- Shows the ratings on one side of a bench vacuum pump.
- Seat: the flat, painted flank of an aluminium housing, 77 along the shaft and 208 high. It has no holes or threads, and its front, rear, top and bottom edges are chamfered 0.4.
- Room: inside that flank, and less than 3 proud of it, because the base rail below stands out by 3.
- Load: only wiping and the hands that move the pump.
- Temperature: from 5 °C up to about 90 °C, if the flank gets as hot as the oil (50 K over a 40 °C room). Oil and solvent may be spilt on it.
- Quantity: 2,400 a year.

This is a flat plate that carries print and no load, so it is laser-cut from 0.8 mm 5052-H32 sheet, painted and glued on. It needs no holes, and the housing needs no threads for it.

At 74 × 195 it leaves 1.5 of the flank free at the front and rear, and 13 in height. The plate therefore stays clear of the housing's chamfers and has glue behind its whole area.

Aluminium grows about as much as the housing. A steel plate would grow about 0.1 mm less over its height (10 × 10⁻⁶ × 195 × 50 K), and the glue would have to take that at every warm-up.

The plate stands proud where hands pass, so its outer edge is chamfered 0.3 all round. The corners have a radius of 1.

CAD program (FreeCAD, mm):

```python
"""Side panel."""

import FreeCAD as App
import Part
from FreeCAD import Vector

SHEET_BREAK = 0.3
LABEL_W = 74
LABEL_H = 195
LABEL_T = 0.8

panel = Part.makeBox(LABEL_W, LABEL_H, LABEL_T, Vector(-LABEL_W / 2, -LABEL_H / 2, 0))

corners = [e for e in panel.Edges if abs(e.Length - LABEL_T) < 1e-6]
panel = panel.makeFillet(1, corners)

top_edges = [e for e in panel.Edges if e.CenterOfMass.z > LABEL_T - 0.01]
panel = panel.makeChamfer(SHEET_BREAK, top_edges)

result = panel
Part.show(result)
```
